A log of up to 2 t stands on a turning disc while a robot saws it, also from below. Something must hold it up off the disc.

- Two round flanges, 160 mm across and 12 mm thick, are given. One is screwed to the disc, the other carries the log. The part joins them by welding.
- The log's underside must be at least 125 mm above the disc.
- Both flanges have screws on a 130 mm circle, with heads 16 mm across. Those of the upper flange are 50 mm long and go in from below with a spanner.
- The log's centre may lie up to 80 mm off the axis.
- Ten a year.

Tube suits a load that presses and may bend in any direction. The screws limit its size: their heads begin 57 mm from the axis. A pipe of 88.9 mm outside diameter leaves 12.5 mm for the weld and the spanner.

With an 8 mm wall, 2 t presses with 19,620 / 2,033 = 10 N/mm². If the log's centre is 80 mm off, 19,620 x 0.08 = 1,570 N m bends the tube, and 1,570,000 / 37,800 adds 42 N/mm². Together that is 52 N/mm², far below the yield of mild steel, with room for the jolt when a log is set down.

It is 120 mm long, so with both flanges the log stands 144 mm over the disc. A 50 mm screw and its spanner also fit between the flanges. The pipe is simply sawn square, welded and painted.

CAD program (CadQuery, mm):

```python
"""Post."""

import cadquery as cq

POST = (88.9, 8, 120)

result = (
    cq.Workplane("XY")
    .circle(POST[0] / 2)
    .circle(POST[0] / 2 - POST[1])
    .extrude(POST[2])
)
```
